Background: two doors and a flap on a machine cabinet each turn on two removable pins, put in from outside the opening's lining.

Requirements, measured along the pin from the lining's face on the door side:

- The lining is 3 thick with a 9 mm hole. Behind it a 6 mm steel plate, from 3 to 9, is tapped M8.
- The door's plastic bush has a 6 mm bore and runs from 0.5 to 12 on the other side of the face. A steel sleeve backs it from 4 to 12, and the door may shift 0.5 either way.
- Worst load: 1160 N across the pin, from a knee on the open flap.
- A screwdriver must reach it from behind the plate.
- Slow hand movement, indoor air, some damp.
- 240 a year.

Bending sets the material. The load acts in the middle of the sleeve, 8 mm from the lining, plus 0.5 mm of shift. The pin's root lies 0.5 mm inside the lining, so the lever is 9 mm. On a 5.9 mm pin that gives 1160 x 9 / 20.2 = 517 MPa. Mild steel would bend. Quenched and tempered 42CrMo4 yields at about 900 MPa in this size.

The screw is turned and threaded from bar already in that state, so nothing distorts afterwards; then it is slotted and zinc-plated. The pin reaches 13 mm past the lining, 1 mm beyond the bush, and has 0.1 mm of play in it.

The M8 thread ends 2 mm short of the head in a 6.2 mm relief, so that the 13 mm head seats flat on the plate. A 0.8 mm chamfer starts the thread. The slot is 1.6 wide and 2 deep.

The part in CadQuery (millimetres):

```python
"""Pivot screw."""

import cadquery as cq

REVEAL_T = 3
PIVOT_PIN = 6
PIVOT_EDGE = 0.5
PIVOT_PLATE_T = 6
PIVOT_TIP, PIVOT_STEPS = -13, ((PIVOT_PIN - 0.1, 0.5), (8, 7), (6.2, REVEAL_T + PIVOT_PLATE_T), (13, 13))  # pin, M8, relief, head
PIVOT_LEAD, PIVOT_SLOT = 0.8, (1.6, 2)


def cylinder(d, low, high):
    """A round on the z axis between two heights."""
    return cq.Workplane("XY", origin=(0, 0, low)).circle(d / 2).extrude(high - low)


(pin_d, start), (thread_d, thread_end), (relief_d, relief_end), (head, top) = PIVOT_STEPS

pin = cylinder(pin_d, PIVOT_TIP, start).faces("<Z").edges().chamfer(PIVOT_EDGE)
thread = cylinder(thread_d, start, thread_end).faces("<Z").edges().chamfer(PIVOT_LEAD)
relief = cylinder(relief_d, thread_end, relief_end)
screw_head = (
    cylinder(head, relief_end, top)
    .faces(">Z").edges().chamfer(PIVOT_EDGE)
)
slot = (
    cq.Workplane("XY", origin=(0, 0, top - PIVOT_SLOT[1]))
    .rect(head + 1, PIVOT_SLOT[0])
    .extrude(PIVOT_SLOT[1])
)

result = pin.union(thread).union(relief).union(screw_head).cut(slot)
```
